Design the lining of a switch room doorway in a container wall, against which the door leaf seals. Positions are from the doorway's centre, depths from the wall plate's front.

- **Wall plate:** 3 mm mild steel, opening 910 x 1,658 mm, between posts 1,040 mm apart.
- **Leaf:** 900 x 1,648 mm; its 3 mm rim ends 40 mm deep. A sponge strip of 12 x 6 mm is squeezed by 2 mm. The leaf may hang 3 mm off centre.
- **Passage:** gear panels 1,605 mm high are carried in upright.
- **Door sensor:** 415 mm to the left and 790 mm up, with a nut 28 mm across. It looks out at the leaf, and its bracket is attached to this part's back.
- **Protection:** IP54, outdoors.
- **Quantity:** 40 a year; no press tools.

The gear panels limit how far the sealing lip may stand into the doorway: (1,658 - 1,605) / 2 = 26.5 mm at top and bottom. I make it 18 mm all round, which leaves a window of 874 x 1,622 mm. A panel passes with 8.5 mm above and below.

The sponge lies from 2 to 14 mm off the wall. The leaf's rim meets it at 5 to 8 mm, so it stays on the sponge when the leaf hangs 3 mm off. The lip's face is 44 mm deep, 4 mm behind the rim, which squeezes the 6 mm strip by 2.

The sensor's nut clears the lip's inner corner by about 7 mm, and its bracket is welded across that corner from behind.

Lip and walls are one piece of 2 mm S235, laser cut and folded. The corners lap and are welded tight for IP54, then painted. At 40 a year, folding needs no tool of its own.

CAD program (CadQuery, mm):

```python
"""Door collar."""

import math
import cadquery as cq

SHEET = 2
PLATE = 3
ROOT_GAP = 0.2  # of a welded corner seam
SEAL_T = 6
SEAL_SQUEEZE = 2
DOOR_W = 900
DOOR_H = 1648
DOOR_GAP = 5
DOOR_D, DOOR_LIP_W = 40, 18
DOOR_LIP_AT = DOOR_D + SEAL_T - SEAL_SQUEEZE


def block(w, h, z0, z1):
    """Rectangular pad from z0 up to z1."""
    return cq.Workplane("XY", origin=(0, 0, z0)).rect(w, h).extrude(z1 - z0)


def fold(t, r, height, length):
    """A bend of outside radius r about the X axis, with a sheet t thick standing on it, centred on the YZ plane."""
    inside, c = r - t, math.sqrt(0.5)
    return (
        cq.Workplane("YZ")
        .moveTo(0, -r)
        .threePointArc((r * c, -r * c), (r, 0))
        .lineTo(r, height)
        .lineTo(inside, height)
        .lineTo(inside, 0)
        .threePointArc((inside * c, -inside * c), (0, -inside))
        .close()
        .extrude(length / 2, both=True)
    )


def mitre(t):
    """How far the bend of a closed corner reaches on past the flat, at each of its angles."""
    return [(angle, (t - ROOT_GAP) * math.sin(math.radians(angle))) for angle in (0, 20, 45, 70, 90)]


def tub(w, h, base, rim, t):
    """A pan of the weather skin. Its bends are mitred and its flanges lap, so that each corner shuts on a seam, which is welded tight from end to end and dressed."""
    r = 2 * t
    pan = block(w - 2 * r, h - 2 * r, base, base + t)
    for turn, half, out, lap in ((0, w / 2 - r, h / 2 - r, r), (90, h / 2 - r, w / 2 - r, t - ROOT_GAP)):
        flange = fold(t, r, rim - base - r, 2 * (half + lap))
        for s in (-1, 1):
            sections = []
            for angle, reach in mitre(t):
                y, z = math.sin(math.radians(angle)), -math.cos(math.radians(angle))
                x0, x1 = s * (half + reach), s * (half + reach + 2 * r)
                r0, r1 = r - 1.5 * t, r + 1.5 * t
                corners = [(x0, r0), (x1, r0), (x1, r1), (x0, r1)]
                sections.append(
                    cq.Wire.makePolygon([cq.Vector(x, d * y, d * z) for x, d in corners], close=True)
                )
            flange = flange.cut(cq.Workplane(obj=cq.Solid.makeLoft(sections, True)))
        for side in (0, 180):
            pan = pan.union(
                flange.translate((0, out, base + r)).rotate((0, 0, 0), (0, 0, 1), turn + side)
            )
    return pan


w = DOOR_W + 2 * DOOR_GAP
h = DOOR_H + 2 * DOOR_GAP
lip_at = DOOR_LIP_AT
side_lip = DOOR_LIP_W
lip = DOOR_LIP_W

opening = block(w - 2 * side_lip, h - 2 * lip, -lip_at - SHEET, -lip_at).edges("|Z").fillet(3)

result = tub(w + 2 * SHEET, h + 2 * SHEET, -lip_at - SHEET, -PLATE, SHEET).cut(opening)
```
